Students push battery packs into a drone's bay by hand, from the rear, until the nose meets a stop. The nose should then not rattle against the roof.

The bay is 54 mm high from its rubber floor to a flat metal roof. Packs are 48 to 52 mm high and 42 to 46 mm wide, with slightly rounded edges. A 15 mm strap runs along the middle and pulls the pack down. It passes through roof slots 18 mm wide, which lie 11 to 21 mm behind the stop. One cushion goes on each side of the strap, and the pack must slide in under it without peeling it off. We need 400 a year.

The gap over the pack is 2 to 6 mm, so the cushion has to give a lot and start thin. It is a wedge of soft polyurethane foam, 24 mm long and 10 mm wide, cut on its side from sheet so that the ramp costs nothing extra. Double-sided tape holds its straight edge to the roof.

The toe is 2 mm thick, which is just the gap over a 52 mm pack, so the nose meets a ramp and not a step. Over 14 mm the wedge rises to 5.5 mm. A 52 mm pack squeezes it by 3.5 mm and a 50 mm pack by 1.5 mm. A 48 mm pack passes 0.5 mm below it and is left to the strap. A thicker wedge would reach that pack too, but would make the tallest ones harder to push in.

The model, in OpenSCAD:

```openscad
// Battery cushion. Cut on its side; the edge y = 0 is stuck to the bay's roof, and the pack runs up the ramp.

$fn = 96;

// two wedges of soft polyurethane foam over the pack's nose
cushion_l = 24;
cushion_w = 10;
cushion_h = 5.5;
cushion_ramp = 14;
cushion_toe = 2;

function unit(v) = v / norm(v);

// The arc that rounds corner c, between its neighbours a and b
function rounded_corner(a, c, b, radius) =
    let (
        u = unit(a - c),
        v = unit(b - c),
        half = acos(u * v) / 2,
        centre = c + unit(u + v) * radius / sin(half),
        first = c + u * radius / tan(half) - centre,
        start = atan2(first[1], first[0]),
        sweep = sign(cross(v, u)) * (180 - 2 * half),
        steps = ceil($fn * abs(sweep) / 360)
    )
    [for (i = [0 : steps])
        let (angle = start + sweep * i / steps)
        centre + radius * [cos(angle), sin(angle)]];

// A polygon through [x, y, radius] with each corner rounded.
module rounded_polygon(corners) {
    n = len(corners);
    points = [for (c = corners) [c[0], c[1]]];
    polygon([for (i = [0 : n - 1])
        each corners[i][2] > 0
            ? rounded_corner(points[(i + n - 1) % n], points[i], points[(i + 1) % n], corners[i][2])
            : [points[i]]]);
}

thickness = cushion_w;

linear_extrude(height = thickness)
    rounded_polygon([
        [0, 0, 0],
        [cushion_l, 0, 0],
        [cushion_l, cushion_h, 1],
        [cushion_ramp, cushion_h, 6],
        [0, cushion_toe, 0]
    ]);
```
